- Job: hold the upper end of the right guide rod on which a 3D printer's beam climbs.
- Datum: lead screw axis at the level of the frame's top edge; x right, y to the rear, z up.
- Guide rod, 8 mm, its ends chamfered 0.5, at x = 17, y = 0; it ends at z = -2, and its lower end stands on the Z motor's face.
- The lead screw, 8 mm, ends at z = -2 and may wobble. It must not be held.
- Frame plate: front face at y = 29, with M3 threads at x = ±10, z = -11.
- The beam at its highest: nut and screw heads, within 12 of the screw axis, reach z = -9.5; the rest reaches z = -16.
- The head on the beam stands higher. At the right end of its travel its carriage comes to x = -11.5, between y = 4 and 15, and up to z = 12; its upper bearing, 15 mm across, comes to x = -13.5 at y = 15, z = -22.
- Side load at the rod's end: 39 N, its half of the 78 N with which the head can start or stop.
- The rod must come out again for repair.
- 30,000 a year.

Every millimetre below the frame's top costs print height, so the piece is a thin shelf: 6 mm thick, 3.5 clear of the beam's nut and screws. Only the flange against the frame goes down to 16, just enough for two M3 screws with their heads sunk 4.

The rod presses 4 deep into a 7.95 blind hole, which is reamed after printing, as a print doesn't hold 0.05 mm. Between the lead-in and the rod's own chamfer, 39 N on 3 × 8 mm is 1.6 MPa, little for ABS. For repair the piece is unscrewed and drawn up; if the rod comes with it, a punch through the 5 mm hole above drives the rod out. This must not be done in place: the rod stands on the motor, which would take the blows.

The lead screw gets a 10 mm hole, 1 mm free all round. If its tip were held, any bend in the screw would push the beam sideways on every turn.

The shelf narrows away from the rod, where it carries nothing and the head's carriage must pass, with 1.3 to spare. Its top is one flat face, on which it prints in ABS with the flange rising from it.

CAD program (CadQuery, mm):

```python
"""Z top right."""

import cadquery as cq

M3_CLEAR = 3.4
M3_SINK = 6
LEAD_IN = 0.5
ROD_D = 8
ROD_SEAT = 7.95
FRAME_H = 370
Z_ROD_Y = -29
Z_ROD_L = 320
SCREW_IN = 17
Z_MOTOR_Z = 48
Z_TOP_T, Z_TOP_H, Z_TOP_SCREWS, Z_GRIP = 6, 16, [(-10, -11), (10, -11)], 4
Z_ROD_SINK = Z_MOTOR_Z + Z_ROD_L - FRAME_H + Z_TOP_T


def make_z_top_left():
    """From the lead screw's axis, level with the top of the frame."""
    back, outer, inner = -Z_ROD_Y, -25, 21
    plate = (
        cq.Workplane("XY")
        .polyline([(outer, -9), (7, -9), (11, back - 8), (inner, back - 8), (inner, back), (outer, back)])
        .close()
        .moveTo(0, 0)
        .circle(ROD_D / 2 + 1)  # the screw's tip runs free
        .moveTo(-SCREW_IN, 0)  # to push the rod out
        .circle(2.5)
        .extrude(-Z_TOP_T)
        .edges("|Z and <Y")
        .chamfer(3)
    )
    flange = (
        cq.Workplane("XZ", origin=(0, back, 0))
        .polyline([(outer, 0), (outer, -Z_TOP_H), (inner, -Z_TOP_H), (inner, 0)])
        .close()
        .extrude(8)
        .edges("|Y and <Z")
        .chamfer(2)
    )
    rod_mouth = (-SCREW_IN, 0, -Z_TOP_T)
    return (
        plate.union(flange)
        .copyWorkplane(cq.Workplane("XZ", origin=(0, back - 8, 0)))
        .pushPoints(Z_TOP_SCREWS)
        .cboreHole(M3_CLEAR, M3_SINK, 8 - Z_GRIP, 8)
        .cut(cq.Workplane("XY", origin=rod_mouth).circle(ROD_SEAT / 2).extrude(Z_ROD_SINK))
        .edges(cq.selectors.NearestToPointSelector(rod_mouth))
        .chamfer(LEAD_IN)
    )


part = make_z_top_left()

result = part.mirror("YZ")
```
